Air enters a centrifuge through four 14 mm holes in the floor of a round well in its lid. This part covers them, so that fingers and dropped objects can't reach the rotor, without choking the 616 mm² that they offer. The well is about 90 mm across and 13 mm deep. The holes lie on a 44 mm circle, at 45° and every 90° on, each in a collar 18 mm across and 3.5 mm high. A single 2.6 mm hole at the well's centre, through a 4.5 mm wall, is there for fixing from below. The part should not stand above the lid, must bear a hand leaning on it, and is wiped with mild detergent.

A shallow dish, 80 mm across, covers all four collars and leaves a gap round it in the well. Its rim stands 2.5 mm above the floor: π × 76 × 2.5 = 597 mm² at its inner edge, about 3% less than the holes offer, and too low for a finger. The top lies 9.5 mm above the floor, 3.5 mm below the edge of the well.

To bear a leaning hand, two crossed ribs, 56 mm long, reach down to the floor. They run between the collars. Where they cross, a 5.2 mm post takes a 2.2 mm tapping screw from below, in a 1.75 mm pilot hole, so no screw shows.

The load is light and the cleaning mild, so ABS will do. The 2 mm wall, the 1.3 mm ribs and a parting at the rim let it come from a simple two-part mould.

CAD program (build123d, mm):

```python
"""Lid cap. A ribbed dish that stands in the lid's well, and keeps fingers from the air intakes."""

from math import radians, tan
from build123d import *

DRAFT = 1
WELL_Z = 7
CAP_D = 80
CAP_Z0 = 9.5
CAP_Z1 = 16.5
CAP_T = 2
UP = (Align.CENTER, Align.CENTER, Align.MIN)


def rounded(points, radii, shift=0):
    """Edges through points, with a radius at each corner, shifted to their left."""
    points = [Vector(p) for p in points]
    ways = [(b - a).normalized() for a, b in zip(points, points[1:])]
    lefts = [Vector(-way.Y, way.X) * shift for way in ways]
    edges, at = [], points[0] + lefts[0]
    for k, r in enumerate([*radii, 0]):
        reach = r and r * tan(radians(ways[k].get_angle(ways[k + 1])) / 2)
        end = points[k + 1] - ways[k] * reach + lefts[k]
        if (end - at).length > 1e-6:
            edges.append(Edge.make_line(at, end))
        at = points[k + 1] + ways[k + 1] * reach + lefts[k + 1] if r else end
        if r:
            edges.append(Edge.make_tangent_arc(end, ways[k], at))
    return edges


def between(one, other):
    """The section between two runs of edges."""
    section = Face(Wire([*one, Edge.make_line(one[-1] @ 1, other[-1] @ 1), *other[::-1], Edge.make_line(other[0] @ 0, one[0] @ 0)]))
    return section if section.normal_at().Z > 0 else -section


def wall(points, radii, thickness):
    """The section of an even wall on the left of a line with rounded corners."""
    return between(rounded(points, radii), rounded(points, radii, thickness))


rim, top = CAP_Z0 - WELL_Z, CAP_Z1 - WELL_Z
with BuildPart() as cap:
    with BuildSketch(Plane.XZ):
        add(wall([(CAP_D / 2, rim), (CAP_D / 2 - 0.3, top - 1), (CAP_D / 4, top), (0, top)], (4, 60), CAP_T))
    revolve(axis=Axis.Z)
    with BuildSketch(Plane.XY.offset(top - CAP_T / 2 - 0.5)):
        Circle(2.6)
        for angle in (0, 90):
            Rectangle(CAP_D * 0.7, 1.3, rotation=angle)
    extrude(amount=CAP_T / 2 + 0.5 - top, taper=DRAFT / 2)
    Cylinder(1.75 / 2, top - CAP_T, align=UP, mode=Mode.SUBTRACT)

result = cap.part
```
